A small servo motor turns a robot's forearm through a pair of gears, and this is the one on the motor. Its shaft is 14 mm across and runs from 5 to 30 mm in front of the motor's face, with a 5 mm key from 8 to 26 mm; the mating wheel has 48 teeth of module 1, lies 40 mm off the shaft's axis and spans 24.4 to 36.4 mm from the same face. The pair must give 1.5 : 1, pass 1 N m at up to 3,400 rpm in grease and reverse constantly, the pinion must enter with the motor through a 50 mm opening, and 400 are needed a year.

For 1.5 : 1 against 48 teeth I need 32, which makes the tip 34 mm across. That passes the 50 mm opening.

The teeth sit from 24 to 36 mm, partly beyond the shaft's end, because the wheel lies that far out. A 28 mm hub reaches back over the shaft for the key. It is smaller than the 29.5 mm tooth root, so the hob runs out over it. Only the 1 mm cone that joins it to the teeth widens to 30 mm; the hob trims 0.25 mm off its edge, which does no harm.

The tooth force is only 1 / 0.016 = 63 N. Constant reversing wears the flanks, however, so the steel is 16MnCr5 with the teeth case-hardened 0.3 mm deep. The hub stays soft, which spares its thread. The bore is ground afterwards.

An M4 set screw, 12 mm from the motor's face, presses on the key and holds the pinion endways. Over the keyway the hub has 4.7 mm of metal, enough for a 5 mm screw.

The model, in CadQuery:

```python
"""J4 pinion."""

import math
import cadquery as cq


def polar(r, angle):
    return r * math.cos(math.radians(angle)), r * math.sin(math.radians(angle))


LEAD = 0.5
SHAFT = 14
J4_PINION = (1, 32, 12)
BACKLASH = 0.08


def tip(gear):
    return gear[0] * (gear[1] + 2)


KEYWAY = (5, 9.3)  # DIN 6885: width, and height from the axis
SET_SCREW_Z, HUB_D = 12, 28
J4_TEETH_Z = 24


def cut_teeth(body, gear, z):
    """Involute tooth gaps, 20 degrees, with a tooth on +x."""
    module, teeth, width = gear
    pitch, pressure = module * teeth / 2, math.radians(20)
    base, root, top = pitch * math.cos(pressure), pitch - 1.25 * module, pitch + 1.2 * module

    def flank(r, side):
        roll = math.acos(min(base / r, 1))
        half = math.pi / (2 * teeth) + BACKLASH / (2 * pitch) + math.tan(roll) - roll - math.tan(pressure) + pressure
        return polar(r, 180 / teeth + side * math.degrees(half))

    start = max(base, root + 0.1)
    gap = (
        cq.Workplane("XY", origin=(0, 0, z))
        .moveTo(*flank(start, 1))
        .threePointArc(flank(pitch, 1), flank(top, 1))
        .lineTo(*flank(top, -1))
        .threePointArc(flank(pitch, -1), flank(start, -1))
        .lineTo(*flank(root, -1))
        .lineTo(*flank(root, 1))
        .close()
        .extrude(width)
        .val()
    )
    gaps = cq.Workplane("XY").polarArray(0, 0, 360, teeth).eachpoint(lambda loc: gap.moved(loc))
    return body.cut(gaps)


bore_r, hub_r, tip_r = SHAFT / 2, HUB_D / 2, tip(J4_PINION) / 2
bottom, top = 5, J4_TEETH_Z + J4_PINION[2]

pinion = (
    cq.Workplane("XZ")
    .polyline([
        (bore_r, bottom + LEAD),
        (bore_r + LEAD, bottom),
        (hub_r - LEAD, bottom),
        (hub_r, bottom + LEAD),
        (hub_r, J4_TEETH_Z - 1),
        (hub_r + 1, J4_TEETH_Z),
        (tip_r, J4_TEETH_Z),
        (tip_r, top),
        (bore_r + LEAD, top),
        (bore_r, top - LEAD),
    ])
    .close()
    .revolve(360, (0, 0, 0), (0, 1, 0))
)

# keyway
width, height = KEYWAY
pinion = pinion.cut(cq.Workplane("XY").box(height, width, 40, centered=(False, True, False)))

# M4 set screw, through the hub wall into the keyway
set_screw = cq.Workplane("YZ", origin=(hub_r, 0, SET_SCREW_Z)).circle(4 / 2).extrude(-9.5)
pinion = pinion.cut(set_screw)

result = cut_teeth(pinion, J4_PINION, J4_TEETH_Z)
```
